A pair of these folding blades forms a drone propeller that turns anticlockwise seen from above, and must lift 147 N at 3,900 rpm for no more than about 5.3 N m. Each turns on an upright pivot 34 mm from the shaft, with a bronze bush 12 mm across and 8 mm long pressed into it, between two 18 mm washers that stand 8.5 mm apart; it has to swing at least 90 degrees either way for transport, and the next rotor's shaft is 824 mm away, so the tip must stay within 400 mm of its own shaft. Spray, dust and crop stems hit it, and 12,000 are needed each year.

Lift wants a large disc, so the blade runs 347 mm from its pivot, 381 mm from the shaft. The chord is widest at 69 mm, 80 mm from the pivot, and falls to 16 mm at the tip. The blade's angle goes from 18 degrees at the widest chord to 8 near the tip, because the outer part moves faster. From 80 mm outward the section has 5% of camber.

PA6-GF30, injection moulded, gives this twisted shape in one shot and the same weight each time. The blade weighs about 64 g with its centre 174 mm from the shaft, so it pulls with 0.064 x 0.174 x 408² = 1.9 kN. The root is a 20 mm ring, 8.5 mm thick. Beside the bush it has 8 x 8.5 = 68 mm², which gives 28 MPa from the pull. Lift bends the root too. The pull holds the blade nearly straight, so each blade's 73.5 N has a lever of only about √(EI / pull) = √(6,000 x 409 / 1,900) = 36 mm there, with the modulus of moist PA6-GF30. On 8 x 8.5² / 6 = 96 mm³ that adds about 28 MPa. The sum of 56 MPa is half of the 110 MPa or so at which the moist material breaks, but the stress peaks at the edge of the hole. So before any blade flies, moist samples must be run at 4,800 rpm behind a guard, which gives 1.5 times the load.

Two ribs run from the ring into the neck, where the blade is still narrow, and fade out at 48 mm. Edges are 0.8 mm thick, so that they fill in the mould. The 147 N at 5.3 N m is an estimate, to be tested.

CAD program (build123d, mm):

```python
"""Blade CCW. x runs from the pivot's axis to the tip, z up from the middle of the root's thickness."""

import math
from build123d import *

DRAFT = 0.6  # of mouldings
ROOT_T = 8.5
ROOT_D = 20
BLADE_BUSH = (12, 8)  # outside, length
BLADE_ROWS = [(4, 8, -8, 0, 0, 4.4), (18, 10.5, -14.5, 1, -2.2, 4.7), (35, 13.5, -25, 2.8, -6, 4.9), (56, 16.5, -38, 4.4, -11.4, 4.8), (80, 19, -47, 5, -16.2, 4.4),
              (125, 19, -45, 4.2, -13.6, 4.2), (180, 17, -38, 2.2, -9.8, 3.8), (240, 15, -31, 0.4, -8, 3.2), (295, 12, -24, -1.4, -7, 2.6), (331, 8, -19, -2.8, -6.6, 2), (347, 0, -16, -4, -6.2, 1.4)]
BLADE_CAMBER, BLADE_CAMBER_FROM = 0.05, 80  # of the chord; it grows from the root to that distance
BLADE_RIB_Y, BLADE_RIB_X = (3.4, 7.2), (20, 48)  # two ribs stiffen the neck: their sides; where they start to fall, and run out
BLADE_EDGE = 0.8


def rise(run, angle=DRAFT):
    return run * math.tan(math.radians(angle))


def outline(points, plane=Plane.XY, r=0):
    with BuildSketch(plane) as sketch:
        Polygon(*points, align=None)
        if r:
            fillet(sketch.vertices(), r)
    return sketch.sketch


def rod(d, start, end, d_end=None, mode=Mode.ADD):
    """A round bar, cone or hole between two points."""
    run = Vector(end) - Vector(start)
    plane = Plane(start, z_dir=run)
    add(Solid.make_cone(d / 2, d_end / 2, run.length, plane) if d_end else Solid.make_cylinder(d / 2, run.length, plane), mode=mode)


def bore(d, start, end, d_end=None):
    rod(d, start, end, d_end, Mode.SUBTRACT)


def boss(d, at, foot, tip, draft=DRAFT, mode=Mode.ADD):
    """A drafted upright post, d across at its tip."""
    rod(d + 2 * rise(abs(tip - foot), draft), (*at, foot), (*at, tip), d, mode)


def drafted(sketch, amount, angle=DRAFT, both=False, mode=Mode.ADD):
    """An extrusion that narrows from its sketch by a draft angle, or widens by a negative one."""
    prisms = []
    for face in sketch.faces():
        for run in (amount, -amount) if both else (amount,):
            way = face.normal_at() * run
            prism = Solid.extrude(face, way)
            sides = [side for side in prism.faces() if abs(side.normal_at().dot(way.normalized())) < 0.5]
            prisms.append(prism.draft(sides, Plane(face.center(), z_dir=way), angle))
    add(prisms, mode=mode)


def rectangle(x, y):
    return [(x[0], y[0]), (x[1], y[0]), (x[1], y[1]), (x[0], y[1])]


def blade_arch(x, chord, share):
    """How far a blade's middle line lies over its chord, at a share of that chord."""
    return BLADE_CAMBER * chord * min(x / BLADE_CAMBER_FROM, 1) * 4 * share * (1 - share)


hand = 1

sections = []
for x, lead, trail, z_lead, z_trail, thick in BLADE_ROWS:
    fullness = ((0, 0), (0.08, 0.58), (0.3, 1), (0.55, 0.86), (0.8, 0.45), (1, 0))
    upper, lower = ([(hand * (lead + (trail - lead) * f), z_lead + (z_trail - z_lead) * f + blade_arch(x, lead - trail, f) + side * (BLADE_EDGE + full * (thick - BLADE_EDGE)) / 2)
                     for f, full in fullness] for side in (1, -1))
    with BuildSketch(Plane.YZ.offset(x)) as section:
        with BuildLine():
            add([Edge.make_spline([Vector(p) for p in side], parameters=[0, 0.12, 0.33, 0.56, 0.8, 1]) for side in (upper, lower)])
            Line(upper[0], lower[0])
            Line(upper[-1], lower[-1])
        make_face()
    sections.append(section.sketch)
(knee, end), high = BLADE_RIB_X, ROOT_T / 2 - 0.1
with BuildPart() as ribs:
    for side in (1, -1):
        drafted(outline(rectangle((2, end), sorted(side * y for y in BLADE_RIB_Y))), ROOT_T / 2, 2, both=True)
    extrude(outline([(0, -high), (knee, -high), (end, 0.4), (end, 1), (knee, high), (0, high)], Plane.XZ), amount=ROOT_D, both=True, mode=Mode.INTERSECT)
with BuildPart() as part:
    loft(sections)
    add(ribs.part)
    for tip in (ROOT_T / 2, -ROOT_T / 2):
        boss(ROOT_D, (0, 0), 0, tip, draft=2)
    bore(BLADE_BUSH[0], (0, 0, -ROOT_T), (0, 0, ROOT_T))

result = part.part
```
